Two swivels on our glass lifter must stop after 150° either way, or their hoses twist too far. A polyurethane buffer turns with the spindle; you design the fixed block that it meets.

Datum: the swivel's axis and the underside of the steel deck above. The buffer is 30 mm across, its centre runs on a 100 mm radius, and it reaches from 3 to 32 mm below the deck. A turning face lies 32 mm below the deck. The spindle's flange and the housing's collar, both 150 mm across, fill the middle. The block sits opposite the buffer's mid position.

A 300 N push on the handle, 1.36 m out, presses the buffer on the block with 4.7 kN. We use 80 a year.

At 150° the buffer's centre is 50 mm to the side of the block's middle and 86.6 mm out from the axis. Taking off the buffer's 15 mm radius gives a half width of 35 mm, so the block is 70 mm wide and meets the buffer squarely at both ends of travel.

That is a stock width of flat bar. I take 70 × 20 mm S235, so one saw cut makes the part, and it is welded under the deck. Centred 86.6 mm out, its inner face clears the 150 mm flange by 1.6 mm. The collar seats on the deck just as close, and the buffer passes only 3 mm under the deck at the block's ends, so neither place has room for a bead. Weld the outer face only, with a fillet of 4 mm throat, 60 mm long and 5 mm short of each end. The 4.7 kN loads it to about 40 MPa, which is low for S235.

It is 29 mm high. That leaves 3 mm over the turning face and meets 26 mm of the buffer's length. The 4.7 kN acts about 16 mm below the deck and bends the root to only 5 MPa.

The model, in FreeCAD:

```python
"""Swivel stop. The origin is the middle of the face welded to the deck, 86.6 mm from the swivel's axis; x is radial and z points down."""

import FreeCAD as App
import Part
from FreeCAD import Vector

stop = (20, 70, 29)

result = Part.makeBox(*stop, Vector(-stop[0] / 2, -stop[1] / 2, 0))
Part.show(result)
```
